This shaft carries a servo motor's rotor and, outside, a clamped pinion. Distances are behind the mounting face unless stated.

- Shaft end: 24 k6, 50 mm long in front of the face, M8 centre thread.
- Seal lip on 30 mm diameter, within the first 7.5 mm.
- Front bearing 30 × 62 × 16 from 9.5 mm, inner ring 40 mm outside; it takes thrust both ways.
- Rotor core and end plates: 30 mm bore, 39 to 142 mm; three stacks of 33 mm from 41 mm; stacks and plates each have a keyway 3 mm wide and 1.4 mm deep.
- Rear bearing 20 × 47 × 14 from 157.5 mm, inner ring 28.6 mm outside.
- Resolver rotor: 12.7 mm bore, 174 to 192 mm, 2 mm keyway, then a 6 mm M12 × 1 nut.
- The cover's floor is at 200 mm.
- Peak loads: 53 N m, 2,060 N radial 24.5 mm in front of the face, 340 N thrust.
- 2,000 rpm, reversing; 5,000 a year.

The worst section is where the 24 mm end meets the 30 mm seat. The pinion bends it with about 54 N m, thrust included: 32 × 54,000 / (π × 24³) = 40 MPa, with 20 MPa of torsion. Tempered 42CrMo4 bears that easily under reversals, and it can be hardened where the seal runs.

I turn it from bar and grind it between centres. A plain tail would give the grinder's rear centre nothing to bear on, so it has a centre hole of 60°, with a 2.5 mm pilot hole and 5.3 mm wide at the mouth. The diameters fall from a 37 mm collar towards both ends, so every part slides on from its own side. The collar stops the front bearing and the rotor. At 37 mm, and 26 mm at the rear bearing, the shoulders stay within the inner rings. A circlip groove holds the front bearing against thrust.

The rotor's seat is knurled to 30.06 mm. Behind it, 5 mm at 29.9 mm lets a stack find its key before the knurl bites. All key seats lie in one line. The tail ends at 199 mm, 1 mm short of the cover.

The part in build123d (millimetres):

```python
"""Shaft, built on its axis: z = 0 is the mounting face and z runs toward the 24 mm end, so places behind the face are negative."""

import math
from build123d import *

LEAD_IN = 0.5
FRONT_BEARING, FRONT_BEARING_Z = (30, 62, 16, 40, 52), -9.5  # 6206, locating
REAR_BEARING, REAR_BEARING_Z = (20, 47, 14, 28.6, 39), -157.5  # 6204, sliding
FRONT_BEARING_BACK = FRONT_BEARING_Z - FRONT_BEARING[2]
BEARING_GRIP = 0.01
SHAFT_CLIP_D, SHAFT_CLIP_T, SHAFT_CLIP_SLOT = 28.6, 1.5, 1.6  # DIN 471 30 x 1.5
STACK, STACK_FRONT = 99, -41
STACK_BACK = STACK_FRONT - STACK
SHAFT_END_D, SHAFT_END = 24, 50  # IEC 60072, k6
CENTRE_THREAD, CENTRE_DRILL, CENTRE_DEEP, CENTRE_HOLE = 8, 6.8, 19, 25  # DIN 332 D M8
COLLAR_D, CORE_D, CORE_GRIP, NECK_D = 37, 30, 0.06, 26
CORE_LEAD = (29.9, 5)  # diameter and length; a stack finds its key here before the knurl bites
ROTOR_KEY, RESOLVER_KEY = (3, 16, 1.8, 1.4), (2, 8, 1.2, 1)  # DIN 6885 A: width, length, depth in the shaft and in the hub
KEY_ANGLE = 90
ROTOR_KEY_Z = -138.5
RESOLVER_KEY_Z = -182
TAIL_D, TAIL_THREAD, TAIL_END = 12.7, 12, -199
TAIL_CENTRE = (2.5, 5.3, 5.5)  # DIN 332 A, for grinding: pilot hole, mouth and depth
THREAD_RELIEF, COLLAR_RELIEF = (10.4, 2), (29.4, 0.9)  # diameter and width
ROWS = 3
ROW = STACK / ROWS
PLATE_T = 2
RESOLVER_ROTOR_L = 18
RESOLVER_ROTOR_Z = -174
NUT_Z = RESOLVER_ROTOR_Z - RESOLVER_ROTOR_L
DOWN = (Align.CENTER, Align.CENTER, Align.MAX)


def polar(radius, angle):
    return radius * math.cos(math.radians(angle)), radius * math.sin(math.radians(angle))


def tan(angle):
    return math.tan(math.radians(angle))


def outline(corners, plane=Plane.XY):
    """A sketch through corners; a third number rounds that corner."""
    with BuildSketch(plane) as sketch:
        with BuildLine():
            Polyline(*[corner[:2] for corner in corners], close=True)
        make_face()
        for corner in corners:
            if len(corner) == 3:
                fillet(sketch.vertices().sort_by_distance(corner[:2])[0], corner[2])
    return sketch.sketch


def half_section(corners):
    """Corners as (radius, z), to revolve about z."""
    return outline(corners, Plane.XZ)


def annulus(inner, outer, z=0):
    with BuildSketch(Plane.XY.offset(z)) as sketch:
        Circle(outer)
        Circle(inner, mode=Mode.SUBTRACT)
    return sketch.sketch


def tapped_hole(diameter, drill, thread, depth):
    """A blind thread or reamed seat with the drill's point, down from z = 0."""
    with BuildPart() as hole:
        point = depth + drill / 2 / tan(70)
        revolve(half_section([(0, 0), (diameter / 2, 0), (diameter / 2, -thread), (drill / 2, -thread), (drill / 2, -depth), (0, -point)]), Axis.Z)
    return hole.part


CORE_FRONT, CORE_BACK = STACK_FRONT + PLATE_T, STACK_BACK - PLATE_T - 1


def key_seat(sizes, diameter, z):
    """The floor of a key's seat in the shaft."""
    return Plane((*polar(diameter / 2 - sizes[2], KEY_ANGLE), z), x_dir=(0, 0, 1), z_dir=(*polar(1, KEY_ANGLE), 0))


ROTOR_KEYS_AT = [key_seat(ROTOR_KEY, CORE_D, ROTOR_KEY_Z + row * ROW) for row in range(ROWS)]
RESOLVER_KEY_AT = key_seat(RESOLVER_KEY, TAIL_D, RESOLVER_KEY_Z)


def shaft_steps():
    """Each step from the shaft end back, then from the tail forward: diameter, the z where it starts, and its lead-in."""
    return [(SHAFT_END_D, SHAFT_END, 1), (FRONT_BEARING[0] + BEARING_GRIP, 0, 1), (COLLAR_D, FRONT_BEARING_BACK, LEAD_IN)], \
           [(TAIL_THREAD, TAIL_END, 0.8), (TAIL_D, NUT_Z + THREAD_RELIEF[1], (TAIL_D - TAIL_THREAD) / 2), (REAR_BEARING[0] + BEARING_GRIP, RESOLVER_ROTOR_Z, LEAD_IN),
            (NECK_D, REAR_BEARING_Z, LEAD_IN), (CORE_LEAD[0], CORE_BACK - CORE_LEAD[1], 1), (CORE_D + CORE_GRIP, CORE_BACK, 1), (COLLAR_D, CORE_FRONT, LEAD_IN)]


def stepped_profile(steps, way):
    """Rising steps as (radius, z) corners; way is the direction in which they rise."""
    corners = []
    for diameter, z, lead in steps:
        if corners:
            corners.append((corners[-1][0], z))
        if not corners or diameter / 2 - lead > corners[-1][0] + 0.1:
            corners.append((diameter / 2 - lead, z))
        corners.append((diameter / 2, z + way * lead))
    return corners


front, rear = shaft_steps()
with BuildPart() as shaft:
    revolve(half_section([(0, SHAFT_END), *stepped_profile(front, -1), *stepped_profile(rear, 1)[::-1], (0, TAIL_END)]), Axis.Z)
    extrude(annulus(SHAFT_CLIP_D / 2, COLLAR_D, FRONT_BEARING_Z + SHAFT_CLIP_T), amount=-SHAFT_CLIP_SLOT, mode=Mode.SUBTRACT)
    extrude(annulus(THREAD_RELIEF[0] / 2, COLLAR_D, NUT_Z), amount=THREAD_RELIEF[1], mode=Mode.SUBTRACT)
    extrude(annulus(COLLAR_RELIEF[0] / 2, COLLAR_D, CORE_FRONT), amount=-COLLAR_RELIEF[1], mode=Mode.SUBTRACT)
    with Locations((0, 0, SHAFT_END)):
        add(tapped_hole(CENTRE_THREAD, CENTRE_DRILL, CENTRE_DEEP, CENTRE_HOLE), mode=Mode.SUBTRACT)
        Cone(CENTRE_THREAD / 2, CENTRE_THREAD / 2 + 3 * tan(30), 3, align=DOWN, mode=Mode.SUBTRACT)
    # the tail's centre, with the drill's point
    pilot, mouth, deep = TAIL_CENTRE
    revolve(half_section([(0, TAIL_END), (mouth / 2, TAIL_END), (pilot / 2, TAIL_END + (mouth - pilot) / 2 / tan(30)),
                          (pilot / 2, TAIL_END + deep), (0, TAIL_END + deep + pilot / 2 / tan(60))]), Axis.Z, mode=Mode.SUBTRACT)
    for (width, length, *_), seats in ((ROTOR_KEY, ROTOR_KEYS_AT), (RESOLVER_KEY, [RESOLVER_KEY_AT])):
        with BuildSketch(*seats):
            SlotOverall(length, width)
        extrude(amount=width, mode=Mode.SUBTRACT)

result = shaft.part
```
